- Throws open the latch bar of nail nippers once its hook is released.
- Datum: the bar's hinge centre; x right, y toward the jaws; mm. All lies in one plane.
- Anchor: a blind hole in the handle, 1.2 diameter (+0.04), along x at y 16.7, from the handle's face at x 6.1 to x 9.2.
- Bar, latched: a flat on its heel, 2.65 from the hinge and square to a line 25° below +x. On the side away from the jaws, the flat runs from 1.35 to 1.7 off that line. At 2.2 off it a spur juts out toward the slot's floor; the wire must end short of that.
- The heel works in a slot 1.7 wide, whose floor is parallel to the flat and 4.05 from the hinge.
- Force on the flat: 7 to 10 N latched, and still some after the bar has turned 99° clockwise.
- Parked, the bar's edge is an arc of R35 about (36.5, 4.9); stay on its +x side.
- Oiled; steam at 134 °C; 10,000 a year.

Between the heel's flat and the slot's floor there is 1.4 mm, which suits a single wire. I use hard 301 stainless spring wire, 1.2 mm thick, bent in one plane on a wire former. It is a push fit in its hole, because any play there would come off the preload.

From 3.1 mm of straight in the hole, the wire turns down at once through 75 degrees at R2.4 and 19 degrees at R5. That keeps the loop inside the parked bar's edge. The inside of the first bend is 1.8 mm, or 1.5 wires. A 10.8 mm leg leads to an R3 knee, and a 4.3 mm tail lies along the slot's floor, on the flat.

At 10 N, acting 19 mm from the anchor, the wire carries 10 × 19/0.17 = 1,120 MPa, and about 1,400 inside the first bend. Only hard wire bears that. It is drawn latched; the free loop stands 5 degrees more open, and that angle needs close control.

The model, in CadQuery:

```python
"""Latch spring.

The origin is the wire's end in the handle, at (9.2, 16.7) from the bar's hinge; x right, y toward the jaws.
The places of hinge and wire below are measured from the nippers' pivot.
"""

from math import cos, radians, sin, tan
import cadquery as cq

hinge_x = 11.6
hinge_y = -102.8
cam_high = 2.65
floor_angle = 25
wire_d, wire_x, wire_y, wire_bends = 1.2, 15.2, -86.1, [(2.4, 75), (5, 19)]
wire_root, wire_knee, wire_tip = 20.8, 3, -1.6


def way(angle):
    """Unit vector at an angle from +x."""
    return cq.Vector(cos(radians(angle)), sin(radians(angle)))


def crossing(a, a_angle, b, b_angle):
    return a + way(a_angle) * ((b - a).cross(way(b_angle)).z / sin(radians(b_angle - a_angle)))


def run(start, heading, moves):
    """Tangent edges and their end: a number is a straight, a pair is a radius and a turn to the left."""
    end = cq.Vector(*start)
    line = cq.Workplane("XY").moveTo(end.x, end.y)
    for move in moves:
        if isinstance(move, tuple):
            radius, turn = move
            middle = end + way(heading + turn / 4) * (2 * radius * sin(radians(abs(turn) / 4)))
            end = end + way(heading + turn / 2) * (2 * radius * sin(radians(abs(turn) / 2)))
            line = line.threePointArc((middle.x, middle.y), (end.x, end.y))
            heading += turn
        else:
            end = end + way(heading) * move
            line = line.lineTo(end.x, end.y)
    return line, end


loop = run((0, 0), 180, wire_bends)[1]
leg_start, leg_angle = cq.Vector(wire_x, wire_y + loop.y), 180 + sum(turn for _, turn in wire_bends)
# the slot's floor leans with the handle's back
wire_end = (cq.Vector(hinge_x, hinge_y) + way(-floor_angle) * (cam_high + wire_d / 2)
            + way(90 - floor_angle) * wire_tip)
knee_turn = 270 - floor_angle - leg_angle
leg_end = crossing(leg_start, leg_angle, wire_end, leg_angle + knee_turn)
setback = wire_knee * tan(radians(-knee_turn / 2))
wire_moves = [wire_root - wire_x + loop.x, *wire_bends, (leg_end - leg_start).Length - setback,
              (wire_knee, knee_turn), (wire_end - leg_end).Length - setback]

result = cq.Workplane("YZ").circle(wire_d / 2).sweep(run((0, 0), 180, wire_moves)[0])
```
